Each horn of a plush monster is a stuffed skin in two halves, joined along a ridge; this is one of them, and its partner is the mirror image. The horn sits on a furry head, 50 mm from the centreline, where the head is 195 mm above the floor and slopes down outward at 33 degrees. The whole toy must stay under 260 mm. A child may pull the horn with 90 N, shared by the stitches round its root, and nothing on it may be hard or sharp. 60,000 of these are needed a year, without a mould tool.

A soft, shiny horn without a mould means stuffed cloth. I choose a foil-coated knit, 0.45 mm thick, cut flat to a pattern; sewing and stuffing give it its form.

The horn is 22 mm wide and 17.6 mm deep near its root, and curls inward to a blunt tip of about 2 mm radius. It rises some 33 mm above its place on the head, so the toy ends near 229 mm.

The root is cut to the head's slope and curve, so it sits without a gap. Its edge is folded under for stitching all round: about 65 mm of seam per horn, 90 / 65 = 1.4 N/mm. Along the ridge 4 mm of cloth is turned in, which hides the cut edge. The partner comes from the same pattern turned over.

Cloth across the whole root and the lowest 8 mm between the halves would leave no way to turn or stuff a sewn horn. So the allowance is held to 4 mm there too, and to 4.5 to 5 mm at the root's two ends; folded under, it leaves the root open by about 14 by 9 mm. The horn is turned and stuffed through it, and the stitches to the head then shut it.

The model, in CadQuery:

```python
"""Horn half.

The origin is 50 mm from the toy's centreline and 200 mm above the floor, 5 mm above the head's cloth.
Z stands square to the head's slope, X points outward down it, and this half lies toward -Y.
"""

import math
import cadquery as cq

CLOTH_T = 0.45
BASE_T = 1.0
SMALL_SEAM = 4
TRUNK_ROWS = ((52, BASE_T), (63, 10), (75, 25), (86.5, 50), (91.5, 80), (91, 116), (85.5, 150), (75, 170), (63.2, 184), (47, 197), (26, 206), (0.3, 209))  # half width, height
TRUNK_START = (1, 0.65)  # the rows' first direction
TRUNK_DEPTH = 0.77  # depth over width
HORN_X, HORN_Z, HORN_SEAT = 50, 200, 33  # the origin, 5 mm above the head's cloth, and the slope of the head there
HORN_ROWS = ((-0.5, -16, 9.6, 0), (1, 1, 11, 0), (0.8, 11, 10.6, 8), (-2, 19.5, 8.3, 30), (-7, 24.5, 4.8, 55), (-12, 26.7, 1.9, 72))  # out, up, radius, lean inward
HORN_DEPTH = 0.8
OPENING_DEPTH = 0.68  # of the room inside the allowances, so that the full 4 mm is left at the root's front and back


def flattened(body, depth):
    """The body with its Y sizes scaled by depth."""
    matrix = cq.Matrix([[1, 0, 0, 0], [0, depth, 0, 0], [0, 0, 1, 0]])
    return cq.Workplane(obj=body.val().transformGeometry(matrix))


def meridian(out=0):
    """The side line of the stuffed trunk, out from its cloth's outer face: its points and end tangents."""
    line = cq.Edge.makeSpline(
        [cq.Vector(r, z, 0) for r, z in TRUNK_ROWS],
        tangents=[cq.Vector(*TRUNK_START, 0).normalized(), cq.Vector(-1, 0, 0)],
        scale=False,
    )
    points = []
    for k in range(25):
        along = line.tangentAt(k / 24)
        points.append(line.positionAt(k / 24) + cq.Vector(along.y, -along.x, 0) * out)
    start, end = line.tangentAt(0), line.tangentAt(1)
    points[0] += start * ((BASE_T - points[0].y) / start.y)  # the hem is cut level
    return points, [start, end]


def stuffed(out):
    """All that lies inside that side line."""
    points, tangents = meridian(out)
    body = (
        cq.Workplane("XZ")
        .spline(points, tangents=tangents, scale=False)
        .lineTo(0, points[-1].y)
        .lineTo(0, BASE_T)
        .close()
        .revolve(360, (0, 0), (0, 1))
    )
    return flattened(body, TRUNK_DEPTH)


def horn(less, depth=HORN_DEPTH):
    """The horn's body, running on below its seat."""
    rows = [row for row in (*HORN_ROWS[:-1], (HORN_ROWS[-1][0] + less, *HORN_ROWS[-1][1:])) if row[2] > less]
    sections = []
    for out, up, radius, lean in rows:
        angle = math.radians(lean)
        plane = cq.Plane(origin=(out, 0, up), xDir=(0, 1, 0), normal=(-math.sin(angle), 0, math.cos(angle)))
        sections.append(cq.Workplane(plane).circle(radius - less).val())
    body = cq.Workplane(obj=cq.Solid.makeLoft(sections)).rotate((0, 0, 0), (0, 1, 0), -HORN_SEAT)
    return flattened(body, depth)


def half_horn(less):
    """Half of the horn's body, seated on the head."""
    head = (
        stuffed(less)
        .rotate((0, 0, 0), (0, 0, 1), 180)
        .translate((-HORN_X, 0, -HORN_Z))
        .rotate((0, 0, 0), (0, 1, 0), -HORN_SEAT)
    )
    other_half = cq.Workplane().box(100, 50, 100, centered=(True, False, True)).translate((0, -less, 0))
    return horn(less).cut(head).cut(other_half)


def make_horn_half():
    """Its allowances are turned in along the ridge, and under the root, where they are stitched to the head all round."""
    return (
        half_horn(0)
        .cut(half_horn(CLOTH_T))
        .cut(horn(SMALL_SEAM, OPENING_DEPTH))  # open between the halves and through the root, for turning and stuffing
    )


result = make_horn_half()
```
